- Backbone of one side of a tracked carrier; it runs inside the track loop.
- Datum: y forward from midway between sprocket and idler axes, z up from the ground.
- Below, at z 245: four arm brackets centred at y ±45 and ±245, and spring seats at ±125 and ±325.
- Inner face: motor plate from y −363 to −287, crossbeam from 285 to 345, both z 245 to 305.
- On top, at z 305: tensioner block, y 169 to 229; top-roller eye, −103 to −37.
- Rear end, at y −363: closed by a welded 4 mm cap.
- The idler's slide, 50 × 50 mm on axis z 275, enters from the front and needs about 1 mm all round. A 16 mm cross pin at y 380 limits it. Its nose plate comes back to y 422.
- The tensioner pushes the block rearward with up to 22 kN, 63 mm above the slide's axis.
- Wheel hubs leave 74 mm of width.
- Mud and washing water. 200 a year.

The beam has to be both backbone and guide for the slide, so I use square tube: 60 × 60 × 4 mm S355 has a 52 mm bore, which leaves the slide 1 mm a side. Its flat faces take the welded neighbours directly, and 60 mm stays 7 mm clear of each wheel hub.

The screw's thrust bends it with at most 22 × 63 = 1,390 N·m, about 96 MPa, plus 26 MPa of direct compression.

It is sawn to 778 mm. The front end, at y 415, stays 7 mm short of the retracted nose plate. The pin holes are 15.97 mm for a press fit, and are reamed in line after welding so that heat does not spoil them. Water can enter the open front, so an 8 mm drain hole goes through the underside.

The part in CadQuery (millimetres):

```python
"""Side beam. Along z from its rear end; y is up."""

import cadquery as cq

WALL, TUBE_R = 4, 8
CROSS = 60
BEAM_W = CROSS
BEAM_H = CROSS
BEAM_REAR, BEAM_FRONT = -363, 415  # the front end stays short of the retracted nose plate
BEAM_L = BEAM_FRONT - BEAM_REAR
DRAIN_HOLE_D, DRAIN_HOLE_Y = 8, -183  # lets water out of the side beam
STOP_PIN_D = 16
STOP_PIN_Y = 380
STOP_HOLE_D = STOP_PIN_D - 0.03


def rounded_bar(width, height, length, radius):
    return cq.Workplane("XY").rect(width, height).extrude(length).edges("|Z").fillet(radius)


def tube(width, height, length):
    bore = rounded_bar(width - 2 * WALL, height - 2 * WALL, length, TUBE_R - WALL)
    return rounded_bar(width, height, length, TUBE_R).cut(bore)


drain_hole = (
    cq.Workplane("XZ", origin=(0, -BEAM_H / 2, DRAIN_HOLE_Y - BEAM_REAR))
    .circle(DRAIN_HOLE_D / 2)
    .extrude(1.5 * WALL, both=True)
)
stop_hole = (
    cq.Workplane("YZ", origin=(0, 0, STOP_PIN_Y - BEAM_REAR))
    .circle(STOP_HOLE_D / 2)
    .extrude(BEAM_W, both=True)
)

result = tube(BEAM_W, BEAM_H, BEAM_L).cut(drain_hole).cut(stop_hole)
```
